This part closes the top of a slurry pump and carries its bearing unit and its discharge pipe.

- Datum: the pump's axis. The room below has corners (122, 62), (262, 62), (262, -180), (-162, -180), (-162, 145), (72, 145), rounded by 24 (hollow), 62, 165, 160, 150 and 130 mm.
- The casing's flange reaches 24 mm outside that room. On a line 16 mm outside it are 14 evenly spaced M8 threads, the first at the start of the hollow corner, and two 6 mm dowels, midway between the 4th and 5th and the 11th and 12th.
- Bearing unit: 80 mm spigot on the axis, sealed by an O-ring; four M10 fixings on a 122 mm circle.
- Discharge: 95.6 mm bore at (200, 0).
- Loads: 3 bar inside; a snagged hose puts 1.7 kN m on the discharge.
- Gritty, sometimes salty water. 60 a year.

The hose's pull governs this plate, more than the pressure. Three bar on about 0.106 m² is 32 kN, only 2.3 kN for each of the 14 bolts. The 1.7 kN m from the pipe bends the plate between its two large openings.

I take 12.7 mm stainless 316L. The stress beside the pipe is estimated at 170 MPa against 220, so this place is to be tested first. Salty water would pit the cheaper 304, soonest in the crevices at the casing's joint and round the O-ring. 316L resists salt better and yields no lower, at 220 MPa against 210; it is still to be rinsed after work in salty water.

A flat plate can be laser cut with all its openings except the dowel holes, and it needs no pattern at 60 a year. Its outline follows the flange and reaches 2 mm beyond it. The bolt holes are 9 mm and the dowel holes 6.2. The dowel holes are drilled, in the same set-up as the seat: they leave only 0.2 mm of play, and a laser can miss by that much in a hole half as wide as the plate is thick.

Only the 80 mm seat is milled. Its upper edge has a 1.5 mm lead-in at 30 degrees, so that the O-ring is not cut. The bearing unit's fixings are studs welded on top, so no bolt hole leads into the slurry. The pipe's foot is welded on too, and the whole is then passivated. I ask the designers of the studs and the foot for 316L as well, and the welds' filler is 316L.

The model, in FreeCAD:

```python
"""Pump cover."""

import math
import FreeCAD as App
import Part
from FreeCAD import Vector

T13 = 12.7
LEAD_IN = 1.5
COVER_LEAD_ANGLE = 30
CLEAR = {4: 4.5, 5: 5.5, 6: 6.6, 8: 9, 10: 11, 12: 13.5, 16: 17.5}
RISER_AT = 200
PUMP_COVER_T = T13  # stainless 316L plate
VOLUTE = [(122, 62, -24), (262, 62, 62), (262, -180, 165), (-162, -180, 160), (-162, 145, 150), (72, 145, 130)]
VOLUTE_FLANGE = 24
VOLUTE_BOLT_AT = 16
CHAMBER_D = 80
RISER_D = 101.6
RISER_WALL = 3


def outline(points):
    """Edges in order round the corners (x, y, radius), from the end of the first corner's arc."""
    corners = []
    for a, b, c in zip(points[-1:] + points[:-1], points, points[1:] + points[:1]):
        at, r = Vector(b[0], b[1], 0), abs(b[2])
        back = (Vector(a[0], a[1], 0) - at).normalize()
        on = (Vector(c[0], c[1], 0) - at).normalize()
        half = back.getAngle(on) / 2
        reach = r / math.tan(half)
        middle = (back + on).normalize() * (r / math.sin(half) - r)
        corners.append((at + back * reach, at + middle, at + on * reach))
    edges = []
    for c, d in zip(corners, corners[1:] + corners[:1]):
        edges.append(Part.LineSegment(c[2], d[0]).toShape())
        edges.append(Part.Arc(*d).toShape())
    return edges


def beside(a, b, c, gap):
    """Corner b of the line a, b, c, moved to its left by gap."""
    one = Vector(b[0] - a[0], b[1] - a[1], 0).normalize()
    two = Vector(c[0] - b[0], c[1] - b[1], 0).normalize()
    left = Vector(-one.y - two.y, one.x + two.x, 0) * (1 / (1 + one.dot(two)))
    return b[0] + left.x * gap, b[1] + left.y * gap


def grown(points, gap):
    """Clockwise corners moved outward by gap; a negative radius marks a hollow corner."""
    return [(*beside(a, b, c, gap), b[2] + gap) for a, b, c in zip(points[-1:] + points[:-1], points, points[1:] + points[:1])]


def hole(d, x, y):
    """A round cutter through the plate."""
    return Part.makeCylinder(d / 2, PUMP_COVER_T, Vector(x, y, 0))


def round_volute(gap, *parts):
    """Points at parts of the way round the volute, a gap outside its room."""
    edges = outline(grown(VOLUTE, gap))
    total = sum(e.Length for e in edges)
    places = []
    for part in parts:
        distance = part * total
        for edge in edges:
            if distance < edge.Length:
                p = edge.valueAt(edge.getParameterByLength(distance))
                places.append((p.x, p.y))
                break
            distance -= edge.Length
    return places


VOLUTE_BOLTS = round_volute(VOLUTE_BOLT_AT, *(k / 14 for k in range(14)))
VOLUTE_DOWELS = round_volute(VOLUTE_BOLT_AT, 3.5 / 14, 10.5 / 14)
DOWEL_D = 6
RISER_BORE = RISER_D - 2 * RISER_WALL

profile = Part.Face(Part.Wire(outline(grown(VOLUTE, VOLUTE_FLANGE + 2))))
cover = profile.extrude(Vector(0, 0, PUMP_COVER_T))

holes = [hole(CHAMBER_D, 0, 0), hole(RISER_BORE, RISER_AT, 0)]
holes += [hole(CLEAR[8], x, y) for x, y in VOLUTE_BOLTS]
holes += [hole(DOWEL_D + 0.2, x, y) for x, y in VOLUTE_DOWELS]  # drilled in the seat's set-up, not laser cut
cover = cover.cut(holes)

lead_in = Part.makeCone(
    CHAMBER_D / 2,
    CHAMBER_D / 2 + LEAD_IN * math.tan(math.radians(COVER_LEAD_ANGLE)),
    LEAD_IN,
    Vector(0, 0, PUMP_COVER_T - LEAD_IN),
)
cover = cover.cut(lead_in)

result = cover
Part.show(result)
```
